A sprayer's nozzle needs a one-way valve that lets each dose out and shuts while the pump refills. All distances are forward from the valve seat, in mm.

- Seat: a flat ring, Ø6.6 to Ø7.2, round the supply passage.
- Chamber: Ø9 to Ø9.2, from 0.6 behind the seat to 2.4 ahead. The liquid leaves at its rim. A key, 1.4 wide, runs the whole length of its wall and stands in to 4.3 from the axis.
- Holder: a blind hole on the axis, in a fixed plug. It starts 2.4 ahead at Ø3.0 and ends 8.6 ahead at Ø2.8. The valve is pushed in from the seat's side, and trapped air must escape.
- The valve must stay shut at rest without another piece.
- It opens for 0.94 mL in about 0.7 s, at 3 bar in use and 5 bar at most, about 5,300 times.
- Cleaner close to neutral, 5 to 40 °C.
- 5 million are needed each year.

With no separate spring allowed, the valve must be elastic itself. I mould it in TPE as one piece: a thin ring flap on a stem.

The flap is 7.8 mm across and 0.6 mm thick, so it covers the seat by 0.3 mm all round and leaves at least 0.6 mm to the chamber's wall for flow, and 0.4 mm to the key. It is moulded flat. The stem reaches the end of the hole and sets the flap's face 0.3 mm behind the seat, so the seat bends it forward and it presses shut at rest. Dose pressure bends it further; suction pulls it back.

The valve is 8.9 mm long overall, and its stem is slimmer than the hole. Four lengthwise ribs, 0.7 mm wide at the flap and 0.5 mm at the tip, stand 0.15 mm a side over the hole and grip it, and the air escapes between them. They run along the mould's pull.

The gate sits in the middle of the face, so the flap fills evenly. Opening pressure and life in the cleaner need testing.

The part in CadQuery (millimetres):

```python
"""Outlet valve. Z = 0 is the flap's face as moulded, 0.3 mm behind the valve seat; +Z points forward, along the stem."""

from math import radians, tan
import cadquery as cq

WALL = 1.2
ROOT = 0.4
DRAFT, CORE_DRAFT = 1, 0.6  # degrees: of the stem and the ribs' crests, and of the ribs' sides
PLAY = 0.2
LEAD_IN = 0.3
SHOULDER_S = 6
SEAT_S = 3.6
CAP_L = 15
POST_END = 1.8
VALVE_STEM_R, VALVE_ROOM, VALVE_SQUEEZE, VALVE_RIBS, VALVE_RIB_W = 1.4, 0.15, 0.15, 4, 0.7
FLAP_R = 3.9
FLAP_T = 0.6
FLAP_PRELOAD = 0.3
SPINNER_L = PLAY + CAP_L - WALL - SHOULDER_S
VALVE_S = SEAT_S - FLAP_PRELOAD
VALVE_L = SHOULDER_S + SPINNER_L - POST_END - VALVE_S


def taper(length, angle=DRAFT):
    return length * tan(radians(angle))


def turned(*points):
    """A profile of (radius, height) points, revolved about Z."""
    return cq.Workplane("XZ").polyline(points).close().revolve(360, (0, 0, 0), (0, 1, 0))


end = VALVE_STEM_R - taper(VALVE_L)
crest = end + VALVE_ROOM + VALVE_SQUEEZE

# lengthwise ribs hold the stem in the plug's hole, and let the air out between them
ribs = (
    cq.Workplane("XY")
    .polarArray(VALVE_STEM_R, 0, 360, VALVE_RIBS)
    .rect(VALVE_STEM_R, VALVE_RIB_W)
    .extrude(VALVE_L, taper=CORE_DRAFT)
)
ribs = turned(
    (0, 0), (crest + taper(VALVE_L), 0), (crest + taper(WALL), VALVE_L - WALL), (end - ROOT, VALVE_L), (0, VALVE_L)
).intersect(ribs)

# a ring flap, drawn flat as moulded: its seat bends it forward by the preload
valve = (
    turned((0, 0), (FLAP_R, 0), (FLAP_R, FLAP_T), (VALVE_STEM_R, FLAP_T), (end, VALVE_L), (0, VALVE_L))
    .faces(">Z")
    .edges()
    .fillet(LEAD_IN)
    .union(ribs)
)

result = valve
```
